The face cutter of our bevel gear machine sits on a taper nose, and two keys carry its torque across the joint. Please design the key.

Datum is the spindle's axis and its flat flange face. The flange has two opposite slots, 16 mm wide and 8 mm deep, each with an M6 hole tapped 9 mm deep in its floor at radius 65 mm. The cutter's matching slots are 16.2 mm wide and 9 mm deep. All have straight flanks only from radius 50 to 80 mm, so stay within those radii.

The largest cutter takes 762 N m (5 kN at 152.4 mm), shared by both keys. It must seat on the flange face, never on the keys. Cutters are changed with the job, and some customers' cutters have no slots, so the setter must be able to remove the keys from the front. Expect cutting oil and fine chips. We need 60 a year.

At a mean radius of 65 mm each key takes 762 / (2 x 0.065) = 5.9 kN.

The key is 26 mm long, from radius 52 to 78 mm, and 16 mm high. Half of it sits in the flange. The other 8 mm stand 1 mm short of the cutter slot's floor, so the cutter seats on the flange. A 1 mm chamfer round the top leads the cutter on and leaves 7 mm of flank, which sees 5900 / (26 x 7) = 32 MPa.

The width is 15.975 mm: close in the flange, and 0.225 mm loose in the cutter so that it slides on easily. I mill it from 42CrMo4, harden it against wear from cutter changes and grind the flanks.

One M6 cap screw from the front holds it, since the slot already stops it turning. The counterbore is 7 mm deep, so the 6 mm head stays below the top.

CAD program (CadQuery, mm):

```python
"""Drive key. The origin lies in the plane of the flange face, 65 mm from the spindle's axis; x runs along the radius, z toward the cutter."""

import cadquery as cq

PLAY = 0.05  # running and sliding fits
CLEAR = {4: 4.5, 5: 5.5, 6: 6.6, 8: 9, 10: 11, 12: 13.5, 16: 17.5, 20: 22, 24: 26}
CAP_HEAD = {4: (7, 3), 5: (8.5, 4), 6: (10, 5), 8: (13, 6), 10: (16, 8), 12: (18, 10), 16: (24, 14), 20: (30, 17), 24: (36, 19)}  # ISO 4762: head, key
DRIVE_KEY = 16
DRIVE_KEY_R = (52, 78)
DRIVE_KEY_SCREW = 6
DRIVE_KEY_GRIP = DRIVE_KEY / 2 + 1  # the thread begins grip below the seat of the head


result = (
    cq.Workplane("XY")
    .box(DRIVE_KEY_R[1] - DRIVE_KEY_R[0], DRIVE_KEY - PLAY / 2, DRIVE_KEY)
    .faces(">Z")
    .edges()
    .chamfer(1)
    .faces(">Z")
    .workplane()
    .cboreHole(CLEAR[DRIVE_KEY_SCREW], CAP_HEAD[DRIVE_KEY_SCREW][0] + 2, DRIVE_KEY - DRIVE_KEY_GRIP)
)
```
